Job: keep the long side walls of a generator's hood from being pulled open at the bottom. Each wall is PC-ABS, 3 mm thick, and flat inside.

Measure from the wall's inner face and from the top edge of the chassis flange. The flange is 1.2 mm steel plus a powder coat, and runs straight for 306 mm. At its top edge its outer face is 0.5 mm from the wall. It stands upright, while the moulded wall leans in by 0.6° towards the top. The hood comes down over it from above and must lift off again. A circuit board starts 5.3 mm from the wall.

Somebody may pick the 3 kg unit up by its sides, which can pull each wall outwards with about 15 N. 3,000 pieces a year.

The wall needs a hook that slips behind the flange as the hood comes down. One constant section does it, so the piece is sawn from an extruded PC-ABS profile. The material matches the hood, so it can be solvent cemented.

A pad 2 mm thick and 16 mm high lies on the wall. From its foot a lip hangs 8 mm down, with its face 2 mm from the wall. The flange's inner face is at 1.7 mm, so 0.3 mm of play remains at its top edge. The wall's lean cuts that to 0.25 mm at the end of the lip's straight face, 4 mm lower, and a powder coat of about 0.1 mm still leaves 0.15 mm. The mouth widens to 3.2 mm to find the flange. With the pad's foot 1 mm above the flange, the lip overlaps it by 7 mm.

The lip ends 4 mm from the wall, clear of the board. At 160 mm long and 2 mm thick, it sees about 1.1 MPa: 15 N x 8 mm / (160 x 2² / 6).

The model, in FreeCAD:

```python
"""Side rail. Lies on a side wall at x = 0; y points up from the pad's foot, which is 1 mm above the flange's top edge. Its lip drops behind the chassis's flange, so that the wall cannot be pulled open."""

import FreeCAD as App
import Part
from FreeCAD import Vector

RAIL_L = 160
RAIL_T = 2
RAIL_H = 16
RAIL_DROP = 8
RAIL_SECTION = [(0, 0), (RAIL_T, 0), (RAIL_T, 3 - RAIL_DROP), (1.6 * RAIL_T, -RAIL_DROP), (2 * RAIL_T, -RAIL_DROP), (2 * RAIL_T, RAIL_T / 2), (RAIL_T, 1.5 * RAIL_T), (RAIL_T, RAIL_H), (0, RAIL_H)]

points = [Vector(x, y, -RAIL_L / 2) for x, y in RAIL_SECTION]
section = Part.Face(Part.makePolygon(points + [points[0]]))
rail = section.extrude(Vector(0, 0, RAIL_L))

result = rail
Part.show(result)
```
